- The only moving part of a quick exhaust valve. Supply air must lift it and pass round it; returning air must throw it back and leave by another way.
- It lies loose in a round brass room of 7.3 mm bore. Datum: the room's floor.
- Inlet: a 2.5 mm hole in the middle of the floor, to be sealed on return.
- Exhaust: a flat ring, 2.5 to 3.2 mm in diameter, facing down at 2.9 mm, to be sealed during supply.
- Outlet to the cylinder: a 6 mm hole in the side wall whose lower edge is at 2.7 mm. Nothing may catch in it.
- The gap at either seat should pass at least as much air as a 2.5 mm bore.
- Air at 0.4 to 0.7 MPa, 5 to 60 °C, 2 million cycles.
- 2,000 a year.

Sealing on two hard seats and yielding to air in one direction calls for a soft piece with a lip, so the disc is compression moulded in NBR.

- It is 2 mm thick, which leaves 0.9 mm of travel. The gap is then π · 2.5 · 0.9 = 7.1 mm², against 4.9 mm² for the bore.
- The flat underside, 5.8 mm across, covers the inlet. The top, 5 mm across, covers the exhaust ring.
- A thin lip flares upward to 7.2 mm, 0.05 mm from the wall. Supply air from below folds it inward and passes; returning air from above spreads it on the wall and drives the disc down.
- The lip's edge is at 1.3 mm, and at 2.2 mm when lifted. It stays 0.5 mm below the side outlet and cannot catch there.
- The mould parts at the lip's edge, which keeps flash off both flat seats.

The model, in build123d:

```python
"""Exhaust disc."""

from build123d import *

ROOM_D = 7.3
DISC_D = 5.8
DISC_T = 2
LIP_D, LIP_T, LIP_Z, LIP_ROOT = ROOM_D - 0.1, 0.4, 1.3, 0.7  # just clear of the wall, and always below the outlet


def half_section(*corners):
    """What a turned piece is revolved from: corners are (diameter, z)."""
    with BuildSketch(Plane.XZ) as section:
        with BuildLine():
            Polyline([(d / 2, z) for d, z in corners], close=True)
        make_face()
    return section.sketch


with BuildPart() as disc:  # supply air folds the lip in; air flowing back spreads it onto the wall and throws the disc down
    revolve(half_section((0, 0), (DISC_D, 0), (LIP_D, LIP_Z), (LIP_D - 2 * LIP_T, LIP_Z),
                         (DISC_D - LIP_T, LIP_ROOT), (DISC_D - 2 * LIP_T, DISC_T), (0, DISC_T)), Axis.Z)

result = disc.part
```
